The electromagnet of a motor's holding brake needs its body: 6,000 a year. It houses coil and springs, and pulls a steel armature off the friction disc.

Datum: the pole face, on the shaft axis; depth runs rearward, 90° is up.

- Potted coil: 75.8 outside, 52.2 inside, 11.5 mm long, two 1.2 mm leads attached side by side at its outside, at 90° and 8 mm deep. It gives 450 ampere-turns when hot.
- The armature, 98 mm outside and 36 mm inside, rests 0.2 mm in front and must be pulled in against 900 N. It has three slots, 8.4 mm wide and open to the rim, around the spacers of the screws at 15, 135 and 255°.
- Nine 7 mm springs on an 86 mm circle push it with 100 N each when 15.0 mm long.
- Three M4 screws on the same circle at 15, 135 and 255° enter 9.2 mm.
- Behind, a bracket centres the body in ribs bored 98 mm. Four M4 screws on a 64 mm circle, at 45° and every 90°, enter 4 mm.
- The 25 mm shaft turns inside.
- 24 N m braking torque; about 100 °C.

The body is a flux path first, so it is low-carbon steel, turned from bar, coil groove included, with the lead slot milled.

The groove runs from 52 to 76 mm and is 12 mm deep. That leaves an inner pole of about 1,050 mm² and an outer one of about 2,300 mm², of which the slotted armature covers 2,100. Pulling 900 N takes 1.26 mWb, or 1.2 T in the inner pole. The 0.2 mm gap uses about 290 of the 450 ampere-turns.

At 18 mm long the body keeps a 6 mm floor. Where the flux enters it, at 26 mm radius, the floor has 2π × 26 × 6 = 980 mm² and carries 1.3 T. The fixing screws thread through this floor and stop 2 mm short of the coil.

Spring pockets are 8 mm wide and 14.8 mm deep; with the gap, the springs stand 15.0 mm long. The lead slot is open to the pole face, so the coil drops in with its leads on. The outside is 97.9 mm, to slip between the ribs.

CAD program (build123d, mm):

```python
"""Brake body."""

import math
from build123d import *

UPRIGHT = (Align.CENTER, Align.CENTER, Align.MIN)
LEAD_IN = 0.5  # chamfer at both ends of the bore and of the outside
PITCH = {2.5: 0.45, 3: 0.5, 4: 0.7, 5: 0.8, 8: 1.25, 10: 1.5}  # ISO metric coarse
CAP_PCD = 64
BRAKE_D = 98
BRAKE_BORE = 36
BRAKE_BODY_L = 18
BRAKE_PLAY = 0.1
COIL_ID, COIL_OD, COIL_DEPTH = 52, 76, 12
BRAKE_PCD, BRAKE_SCREW_ANGLE, BRAKE_SCREWS, BRAKE_SPRINGS = 86, 15, 3, 9
SPRING_POCKET = 8
SPRING_DEPTH = 14.8
LEAD_SLOT_W = 4
LEAD_SLOT_DEPTH = 10


def polar(radius, angle):
    return radius * math.cos(math.radians(angle)), radius * math.sin(math.radians(angle))


def circle_of(pcd, count, start=0):
    return [polar(pcd / 2, start + 360 * k / count) for k in range(count)]


def slope(length, angle):
    return length * math.tan(math.radians(angle))


BRAKE_POSTS = circle_of(BRAKE_PCD, BRAKE_SCREWS, BRAKE_SCREW_ANGLE)
BRAKE_MOUNTS = circle_of(CAP_PCD, 4, 45)
SPRING_SEATS = [p for p in circle_of(BRAKE_PCD, BRAKE_SPRINGS + BRAKE_SCREWS, BRAKE_SCREW_ANGLE) if min(math.dist(p, post) for post in BRAKE_POSTS) > SPRING_POCKET]


def half_section(*points):
    """A closed outline of (radius, z) points, to be revolved about z; a third number rounds that corner."""
    with BuildSketch(Plane.XZ) as section:
        Polygon(*[p[:2] for p in points], align=None)
        for p in points:
            if len(p) == 3:
                fillet(section.vertices().sort_by_distance((p[0], p[1], 0))[0], p[2])
    return section.sketch


def tapped_section(d, thread, drilled):
    """A blind tapped hole below z = 0: the thread at its major diameter, then the tap drill with its point."""
    core = (d - PITCH[d]) / 2
    return half_section((0, 0), (d / 2, 0), (d / 2, -thread), (core, -thread), (core, -drilled), (0, -drilled - slope(core, 20)))


def tapped_hole(d, thread, drilled):
    with BuildPart() as hole:
        revolve(tapped_section(d, thread, drilled), Axis.Z)
    return hole.part


def tube(bore, outside, length, edge=0):
    with BuildPart() as ring:
        with BuildSketch():
            Circle(outside / 2)
            Circle(bore / 2, mode=Mode.SUBTRACT)
        extrude(amount=length)
        if edge:
            chamfer(ring.edges().filter_by(GeomType.CIRCLE), edge)
    return ring.part


POST_THREAD = (12, 14)  # tapped, drilled

with BuildPart() as body:
    add(tube(BRAKE_BORE, BRAKE_D - BRAKE_PLAY, BRAKE_BODY_L, LEAD_IN))
    add(tube(COIL_ID, COIL_OD, COIL_DEPTH), mode=Mode.SUBTRACT)
    with BuildSketch():
        with Locations(*SPRING_SEATS):
            Circle(SPRING_POCKET / 2)
    extrude(amount=SPRING_DEPTH, mode=Mode.SUBTRACT)
    with Locations(*[Pos(x, y) * Rot(180, 0, 0) for x, y in BRAKE_POSTS]):
        add(tapped_hole(4, *POST_THREAD), mode=Mode.SUBTRACT)
    with Locations(*BRAKE_MOUNTS):
        Hole(4 / 2)  # M4, through the floor of the groove
    with Locations((0, (COIL_OD + BRAKE_D) / 4, 0)):  # open to the pole face, so that the coil drops in with its leads on
        Box(LEAD_SLOT_W, (BRAKE_D - COIL_OD) / 2 + 2, LEAD_SLOT_DEPTH, align=UPRIGHT, mode=Mode.SUBTRACT)

result = body.part
```
